The control panel of a laboratory bench has a display and five push keys behind one outer skin. This part is that skin.
- It is stuck on a spacer of 170 x 80 mm with 2 mm corner radii.
- From the panel's middle, the spacer has a 76 x 62 mm display window at x = -37, and 20 mm holes for the keys at (25.5, ±19), (63.5, ±19) and (44.5, 0).
- The key caps are 19 mm across with a 1 mm rounded rim. They end level with the spacer's face and travel 0.3 mm.
- A finger must feel the switch snap at about 2.5 N.
- Display and key colours show through.
- Wiped with wet gloves and 70% ethanol; no liquid may get in.

Any opening over a key or the display would let ethanol in, so the skin is one closed film without holes, pressed right through. Clear PET stands the alcohol and shows the display and the coloured caps.

The thickness is a balance between wear and feel. I take 0.2 mm, thin enough to bend over the caps. The film is stuck only around each 20 mm hole and lies loose on the cap, so a finger in the middle dishes it over the full 10 mm radius. A 0.3 mm stroke stretches it by about 0.05%, which PET should bear. Pressed at its middle, the film adds about 1 N to the switch's force at full stroke, and more under a broad fingertip; the feel and the life of the film are to be tested.

The outline repeats the spacer's 170 x 80 mm with 2 mm corners, so the two edges line up and leave no ledge for dirt. A steel-rule die cuts it from sheet.

CAD program (CadQuery, mm):

```python
"""Overlay."""

import cadquery as cq

FASCIA = (170, 80)
OVERLAY_T = 0.2
radius = 2

result = (
    cq.Workplane("XY")
    .box(*FASCIA, OVERLAY_T, centered=(True, True, False))
    .edges("|Z")
    .fillet(radius)
)
```
